An inspection drone's camera looks out over the nose, and the pilot sets its tilt by hand. This part holds it. Sizes in mm from the base plate's top face, below the pivot.
- Camera: 19 wide, 16 high, from 4 ahead of the pivot to 5 behind it, about 4 g with its screws. M2 threads, 4.6 deep, lie in both sides on the pivot axis, 14 up. The screws are M2×6.
- Tilt: level to 25° up, held wherever it is set. It must not drop below level; the upper stop is elsewhere.
- Plate: two M2 screws from below, 5.5 either side of the centre, stand 2.9 above the face.
- Room: guards begin 15 either side.
- A bump stops the craft at 600 m/s².
- 300 a year, no mould.

The camera's side threads suggest a U: two cheeks and a floor, printed in PA12 with no tool. The camera screws serve as pivot and, drawn tight, as clamp.

The cheeks are 2 mm thick, which leaves 4 mm of each screw in the 4.6 mm threads. Over the outside the cradle is 23 mm wide, within the 30 mm between guards. The cheeks widen from 7 mm at the pivot to 10 mm at the floor, where a bump's 2.4 N has its longest lever.

The floor is 1.6 mm thick. Two bosses, 4 mm high, take threaded metal inserts for the screws from below, since so short a thread in nylon would wear. The camera's lower back corner swings at 9.4 mm radius and clears the bosses by about 0.6 mm. A ledge 6 mm high under the front of the camera stops it level.

The part in OpenSCAD (millimetres):

```openscad
// Camera cradle.

$fn = 96;

M2_CLEAR = 2.2;
PIVOT_H = 14;
CAMERA_W = 19;
CAMERA_H = 16;
CRADLE_L = 10;
CRADLE_FLOOR = 1.6;
CHEEK_T = 2;
CHEEK_R = 3.5;
CRADLE_SCREW_Y = 5.5;
CRADLE_BOSS_H = 4;
INSERT_D = 3;

half = CAMERA_W / 2;
eps = 0.01;

module cheek_profile() {
    difference() {
        union() {
            polygon([
                [-CRADLE_L / 2, 0],
                [CRADLE_L / 2, 0],
                [CHEEK_R, PIVOT_H],
                [-CHEEK_R, PIVOT_H]
            ]);
            translate([0, PIVOT_H]) circle(r = CHEEK_R);
        }
        translate([0, PIVOT_H]) circle(d = M2_CLEAR);
    }
}

module cradle() {
    difference() {
        union() {
            difference() {
                rotate([90, 0, 0])
                    linear_extrude(height = 2 * (half + CHEEK_T), center = true)
                        cheek_profile();
                translate([-CRADLE_L, -half, CRADLE_FLOOR])
                    cube([2 * CRADLE_L, CAMERA_W, 2 * PIVOT_H]);
            }
            // the ledge that stops the camera level
            translate([-3.4 - 1.6 / 2, -3, 0])
                cube([1.6, 6, PIVOT_H - CAMERA_H / 2]);
            for (y = [-CRADLE_SCREW_Y, CRADLE_SCREW_Y])
                translate([0, y, 0])
                    cylinder(r = INSERT_D + 0.2, h = CRADLE_BOSS_H);
        }
        for (y = [-CRADLE_SCREW_Y, CRADLE_SCREW_Y])
            translate([0, y, -eps])
                cylinder(d = INSERT_D, h = CRADLE_BOSS_H + 2 * eps);
    }
}

cradle();
```
